We need the hub of a toy robot's drive wheel, 200,000 a year. A soft tyre, 12 mm wide with a 55.6 mm bore, is stretched over it. The steel axle is 3.94 mm thick and steps down to a knurled 3.6 mm for its last 8.5 mm; it ends 6 mm outboard of the tyre's middle plane. Inboard, 7.6 mm from that plane, lies the face of a bush with a 9 mm flange, which must take sideways knocks. The axle can shift 0.2 mm inward before the gear on it meets a second bush, and 0.2 mm outward before its collar meets the first. The wheel passes 0.14 N m and may carry the toy's whole 8.8 N. Once it is on, two screws with 4.9 mm heads must still be driven behind it, 22.8 mm from the axle and 30° below the horizontal on either side.

Screwdriver access shapes the web. Six holes of 9.5 mm on a 21 mm radius, 60° apart, let both screws be reached at one setting of the wheel.

The hub is moulded in ABS. Its rim is 57 mm across, so the tyre stretches by 2.5 % and grips. A ridge 0.6 mm high round the middle keeps the tyre from walking off. The ridge lies where the mould parts, so it needs no slide.

The bore is 3.56 mm over 8.1 mm of length, behind a 0.3 mm lead-in, and grips the knurled end. It is closed by a 1.4 mm floor, and the axle's end stops there, which sets the wheel's place without a gauge. The inner part of the bore opens to 4.4 mm to clear the thicker shaft.

A nose reaches to 0.05 mm from the bush, to take a side knock into the bush's flange and not into the gears. The axle's gear meets its own bush after 0.2 mm, so a nose that also stood 0.2 mm off couldn't be relied on to touch first; this one touches 0.15 mm sooner. With the 0.2 mm outward, the wheel still has 0.25 mm of end play. For this, the axle must be backed by a pin at its inner end while the hub is pressed on. Left free, it slips 0.2 mm inward, and the nose lands on the bush 0.15 mm before the axle's end reaches the floor; nose and gear would then touch together. Web and rim are 1.6 to 1.8 mm thick.

The part in build123d (millimetres):

```python
"""Wheel hub. The axle's end stops on the floor of its bore, and a side knock goes from its nose into the bush.
The drive's lower screws are driven through its holes."""

import math
from build123d import *

WALL = 1.8
SKIN = 1.4  # the floor that closes the bore
SNUG = 0.02
LEAD = 0.4  # the lead-in of a socket
DRAFT = math.tan(math.radians(0.7))
TYRE_W = 12
WHEEL_W = 78
PLATE_W = 66.4
AXLE = 4
BUSH_L = 4
AXLE_END = 3.6
RIM_D = 57
RIDGE = 0.6
HUB_GRIP = 8
NOSE_GAP = 0.05  # to the bush; the axle's gear has 0.2 to its own, so the nose touches first
HUB_HOLES_R = 21
HUB_HOLE = 9.5
CUT = Mode.SUBTRACT


def socket(at, d, z0, z1, slope=0, lead=LEAD):
    """A hole from its mouth at z0, with a lead-in; it narrows by slope."""
    r, way = d / 2, math.copysign(1, z1 - z0)
    return Pos(*at) * turned([(0, z0), (r + lead, z0), (r, z0 + way * abs(lead)), (r - slope * abs(z1 - z0), z1), (0, z1)])


def turned(profile):
    """A profile (radius, z) revolved about Z."""
    return Solid.revolve(Face(Wire.make_polygon([(r, 0, z) for r, z in profile])), 360, Axis.Z)


def rim_profile():
    r, half = RIM_D / 2, TYRE_W / 2
    return [(r - 0.1, -half), (r, -1.5), (r + RIDGE, 0), (r, 1.5), (r - 0.1, half)]


r, half, web, nose = RIM_D / 2 - WALL, TYRE_W / 2, 0.8, PLATE_W + BUSH_L + NOSE_GAP - WHEEL_W
with BuildPart() as hub:
    with BuildSketch(Plane.XZ):
        Polygon(*rim_profile(), (r + 0.1, half), (r, web), (4.1, web), (3.9, half + SKIN), (0, half + SKIN), (0, nose), (3.9, nose), (4.1, -web), (r, -web),
                (r + 0.1, -half), align=None)
    revolve(axis=Axis.Z)
    add([socket((0, 0), AXLE + 0.4, nose, half - HUB_GRIP - 0.4, DRAFT),
         socket((0, 0), AXLE_END - 2 * SNUG, half - HUB_GRIP - 0.4, half, lead=0.3)], mode=CUT)
    with PolarLocations(HUB_HOLES_R, 6, 30):
        Hole(HUB_HOLE / 2)

result = hub.part
```
